Design the driving worm of a 30:1 gearbox. Positions in mm run along its axis from the point above the wheel's centre, positive toward the motor.

- Bronze wheel, 75 away: 30 teeth, axial pitch 12.675, right-hand, 20° flanks, 26 wide, tip radius 64.5. Measured from the worm's axis, tooth crests lie at 11.3 and tooth bottoms at 20.3; teeth and gaps are equally wide at 15.3.
- Tapered bearings: 30 bore from −54 to −71.25; 40 bore from 59.5 to 78.5.
- Seal for a 40 shaft, from 89 to 97.
- Motor shaft 24 with an 8 key, tip at 63.5; the motor's pilot needs everything beyond 109.5.
- Assembly: the worm lies drawn 37 toward the motor and lifted 6.5 while the wheel slides across beneath it.
- Forces: 3,900 N axial either way, 1,400 N separating, 700 N sideways; 10.2 N m at 1,400 rpm.
- 20,000 a year.

Assembly shapes this worm as much as the gearing does. With the worm drawn back, the wheel passes under the neck, so I turn the necks down to 20 mm and bevel the thread from full height at ±18 to nothing at ±28. The wheel then clears thread and tail collar by about 0.5 mm.

The thread runs from 10.3 to 19.3 mm radius, 1 mm clear of the wheel's crests and bottoms. Bending at its root is about 78 N m, or 90 MPa.

Sliding on bronze wants a hard, smooth flank. I chase the thread in tempered 31CrMoV9 and nitride it; with no quench it keeps its shape and needs only polishing. The bearing seats are ground.

Shoulders of 36 and 46 mm diameter pass the thrust to the bearings. The 24 mm socket has a wider room at its bottom where the keyway slotting tool can drop its chips, and the wall there is still 4 mm.

The model, in build123d:

```python
"""Worm."""

from math import cos, pi, radians, sin, tan
from build123d import *

CUT = Mode.SUBTRACT
BREAK = 0.5
POINT = tan(radians(20)) / 2
MODULE = 4
PRESSURE = 20
LEAD_ANGLE = 7.5
LEAD, WORM_R = pi * MODULE / cos(radians(LEAD_ANGLE)), MODULE / sin(radians(LEAD_ANGLE)) / 2
TIP_R = WORM_R + MODULE
ROOT_R = WORM_R - 1.25 * MODULE
ROOT_GAP = LEAD / 2 - 2 * (WORM_R - ROOT_R) * tan(radians(PRESSURE))
THREAD_FULL, THREAD_END = 18, 28
SEAL = (50, 72, 8)  # DIN 3760
INPUT_SEAL = (40, 60, 8)
TRACK_UNDER = 0.1
BEARING, INPUT_BEARING, TAIL_BEARING = (50, 80, 16), (40, 68, 19), (30, 62, 17.25)  # 6010, 32008, 30206
JOURNAL_R, TAIL_R = ((b[0] + 0.012) / 2 for b in (BEARING, TAIL_BEARING))  # k6, pressed
INPUT_R = (INPUT_BEARING[0] + 0.022) / 2  # m6, as this journal is hollow
TRACK_R, INPUT_TRACK_R = ((s[0] - TRACK_UNDER) / 2 for s in (SEAL, INPUT_SEAL))  # h11, the bearings slip over them
SHIM = (61, 67.7, 0.5)
HALF = 86
FLANGE_SPIGOT = 7
SOCKET = 24.03
SOCKET_DRILL, SOCKET_FLOOR, CHIP_ROOM, KEY_W, KEY_DEPTH = 22, 61, (32, 4), 8, 3.3
WORM_END, WORM_TAIL, TAIL_SEAT, NECK_R, NECK_END, COLLARS_R = 108, -71, -54, 10, 45, (18, 23)
INPUT_SEAT = HALF - FLANGE_SPIGOT - SHIM[2] - INPUT_BEARING[2]
INPUT_TRACK = INPUT_SEAT + INPUT_BEARING[2] + 1


def turned(points, mode=Mode.ADD, plane=Plane.XY):
    """Revolves an outline of (radius, height) about the plane's normal."""
    with BuildSketch(Plane(plane.origin, plane.x_dir, -plane.y_dir)) as outline:
        Polygon(*points, align=None)
    revolve(outline.sketch, Axis(plane.origin, plane.z_dir), mode=mode)


WORM_OUTLINE = [  # tail journal, collar, neck, thread with bevelled ends, neck, collar, input journal, seal track
    (TAIL_R - 0.5, WORM_TAIL), (TAIL_R, WORM_TAIL + 1), (TAIL_R, TAIL_SEAT),
    (COLLARS_R[0], TAIL_SEAT), (COLLARS_R[0], TAIL_SEAT + 3), (NECK_R, -NECK_END), (NECK_R, -THREAD_END),
    (TIP_R, -THREAD_FULL), (TIP_R, THREAD_FULL), (NECK_R, THREAD_END), (NECK_R, NECK_END), (COLLARS_R[1], INPUT_SEAT - 6),
    (COLLARS_R[1], INPUT_SEAT), (INPUT_R, INPUT_SEAT), (INPUT_R, INPUT_TRACK), (INPUT_TRACK_R, INPUT_TRACK + 1),
    (INPUT_TRACK_R, WORM_END - 2), (INPUT_TRACK_R - 1, WORM_END)]


def keyway(bore, low, high):
    with Locations((0, 0, low)):
        Box(bore / 2 + KEY_DEPTH, KEY_W, high - low, align=(Align.MIN, Align.CENTER, Align.MIN), mode=CUT)


# Straight-sided flanks, cut to size, nitrided without a quench and polished, not carburised and thread-ground
flare = (TIP_R + 0.5 - ROOT_R) * tan(radians(PRESSURE))
with BuildPart() as gap:
    with BuildLine() as path:
        Helix(LEAD, LEAD, WORM_R)
    with BuildSketch(Plane.XZ):
        Polygon((ROOT_R, -ROOT_GAP / 2), (TIP_R + 0.5, -ROOT_GAP / 2 - flare), (TIP_R + 0.5, ROOT_GAP / 2 + flare),
                (ROOT_R, ROOT_GAP / 2), align=None)
    sweep(path=path.line, is_frenet=True)
r, room, key_end = SOCKET / 2, CHIP_ROOM[0] / 2, SOCKET_FLOOR + CHIP_ROOM[1]
with BuildPart() as part:  # the socket takes the 24 x 50 shaft of an IEC 90 motor
    turned([(0, WORM_TAIL), *WORM_OUTLINE, (r + BREAK, WORM_END), (r, WORM_END - BREAK), (r, key_end), (room, key_end),
            (room, SOCKET_FLOOR), (SOCKET_DRILL / 2, SOCKET_FLOOR), (SOCKET_DRILL / 2, SOCKET_FLOOR - 1),
            (0, SOCKET_FLOOR - 1 - SOCKET_DRILL * POINT)])
    for turn in range(-3, 3):
        add(Pos(Z=turn * LEAD) * gap.part, mode=CUT)
    keyway(SOCKET, SOCKET_FLOOR + 1, WORM_END)

result = part.part
```
